- Joins a motor shaft to the friction disc of its holding brake. The disc must slide freely along the hub.
- Datum: the hub's front shoulder on the shaft; distances run rearward.
- Shaft seat 17 mm; key 5 mm wide and 10 mm long, standing 2 mm proud. A retaining ring sits at 12 mm.
- Disc: 4 mm thick, 54.5 mm outside, lying between 6.6 and 10.7 mm over its whole float. Its bore will be made to suit the hub.
- Behind the disc is a plate with a 38.5 mm bore.
- The hub arrives on the shaft through a 40 mm bore and must find the disc blind, while the shaft turns slowly.
- Torque: 2.45 N m held, 3.7 N m when the brake slips.
- Dry, with brake dust. 30,000 a year.

Splines, keyway and boss are all straight along one axis, so the hub is pressed and sintered; only the bore is ground, to 17.02 mm for a sliding fit.

Eighteen teeth run from 33.6 to 37.2 mm. That is as large as will pass the 38.5 mm plate with 0.65 mm a side. The load is 3,700/17.7 = 209 N, and over eighteen teeth it presses on the disc with under 3 MPa, which suits a soft lining.

The teeth cover only the rear 6 mm. Their full height reaches from 6 to 11 mm, so the disc stays on them throughout its float. The front half is a plain 27 mm boss, which keeps inertia down and leaves 2.7 mm over the keyway.

The rear end of the teeth has a 1 mm chamfer that leads them into the disc. It ends in a 0.3 mm flat land, since a punch with a feather edge would chip.

The model, in build123d:

```python
"""Brake hub."""

from math import radians, tan
from build123d import *

SLIP = 0.02
HUB_SEAT_D = 17
KEY_W = 5
SPLINES = 18
SPLINE_ROOT = 33.6
SPLINE_TIP = 37.2
SPLINE_CREST = 2.2
SPLINE_FLANK = 25
HUB_L = 12
HUB_TEETH_L = 6
HUB_BOSS_D = 27
HUB_LEAD_IN = 1
PUNCH_LAND = 0.3
FOOT = (Align.CENTER, Align.CENTER, Align.MIN)


def slope(length, angle):
    return length * tan(radians(angle))


def half_section(points, rounded=None):
    """A half section (radius, z) to revolve about z; rounded gives a radius to corners by their number."""
    with BuildSketch(Plane.XZ) as section:
        Polygon(*points, align=None)
        for k, radius in (rounded or {}).items():
            fillet(section.vertices().sort_by_distance((*points[k], 0))[0], radius)
    return section.sketch


def splines(z, play=0):
    """The hub's teeth, or with play the disc's bore."""
    root, tip = SPLINE_ROOT / 2 + 1.5 * play, SPLINE_TIP / 2 + 1.5 * play
    crest = SPLINE_CREST / 2 + play / 2 - slope(1.5 * play, SPLINE_FLANK)
    foot = crest + slope(tip - root + 0.4, SPLINE_FLANK)
    with BuildSketch(Plane.XY.offset(z)) as teeth:
        with PolarLocations(0, SPLINES):
            Polygon((root - 0.4, -foot), (tip, -crest), (tip, crest), (root - 0.4, foot), align=None)
        Circle(root)
    return teeth.sketch


def hub_bore(z, diameter):
    with BuildSketch(Plane.XY.offset(z)) as bore:
        Circle(diameter / 2)
        RectangleRounded(HUB_SEAT_D / 2 + 2.3, KEY_W + 0.02, 0.2, align=(Align.MIN, Align.CENTER))  # DIN 6885 keyway
    return bore.sketch


def hub_nose():
    """What the upper punch takes off the teeth: a chamfer that leads them into the disc, ending in a land."""
    tip = SPLINE_TIP / 2 - PUNCH_LAND
    return half_section([(tip - HUB_LEAD_IN, HUB_L), (tip, HUB_L - HUB_LEAD_IN), (SPLINE_TIP, HUB_L - HUB_LEAD_IN), (SPLINE_TIP, HUB_L)])


bore = HUB_SEAT_D + SLIP
with BuildPart() as hub:
    Cylinder(HUB_BOSS_D / 2, HUB_L, align=FOOT)
    extrude(splines(HUB_L - HUB_TEETH_L), amount=HUB_TEETH_L)
    revolve(hub_nose(), Axis.Z, mode=Mode.SUBTRACT)
    extrude(hub_bore(0, bore), amount=HUB_L, mode=Mode.SUBTRACT)

result = hub.part
```
